A freewheeling gear in a crawler's drive needs a bearing between its 16 mm bore, 3.6 mm long behind a recess 19.5 mm across and 1.4 mm deep, and a fixed stainless journal of 13.93 mm. The journal's 17 mm head and the hull's aluminium wall stand 4.8 mm apart and must not rub on the gear. The two meshes together push the gear sideways with up to 167 N at 40 rpm; there is grease but no later oiling, and 240 bearings go into a year's production.

Speed is low, about 0.03 m/s at the journal, and the radial room is 1 mm, so a plain bush does where no rolling bearing would fit. Phosphor bronze runs well on stainless with a single greasing.

It is turned with its seat and 14 mm bore in one chucking, so the two are concentric. The seat is 0.03 over the gear's bore for a press fit. The thin wall closes in by about as much, which leaves 0.04 on the journal.

The load of 167 N on 14 x 4.2 mm is 2.8 MPa. An 18 x 0.8 mm flange runs against the pin's head, and the plain end stands 0.2 proud of the gear to run against the wall. At 4.6 long, the bush has 0.2 mm of end play between the two.

The part in CadQuery (millimetres):

```python
"""Idler bush."""

import cadquery as cq

ROOM_HALF = 18.5  # half the width of the gear room
PRESS = 0.03  # is added to a shaft that is pressed in
END_PLAY = 0.1
GEAR_STATION = 13.2
IDLER_RECESS = (19.5, 1.4)  # takes the bush's flange and the pin's head
BUSH_D = 16
BUSH_FLANGE = (18, 0.8)
BUSH_STATION = GEAR_STATION + IDLER_RECESS[1] - BUSH_FLANGE[1]
BUSH_LENGTH = ROOM_HALF - END_PLAY - BUSH_STATION  # it lies under the teeth
PIN_D = 14  # bore of the bush before it is pressed in


bush = (
    cq.Workplane("XY")
    .circle(BUSH_FLANGE[0] / 2)
    .extrude(BUSH_FLANGE[1])
    .faces(">Z")
    .workplane()
    .circle((BUSH_D + PRESS) / 2)
    .extrude(BUSH_LENGTH - BUSH_FLANGE[1])
    .faces(">Z")
    .workplane()
    .hole(PIN_D)
)
bush = bush.faces(">Z").edges().chamfer(0.2)
bush = bush.faces("<Z").edges(cq.selectors.RadiusNthSelector(0)).chamfer(0.2)

result = bush
```
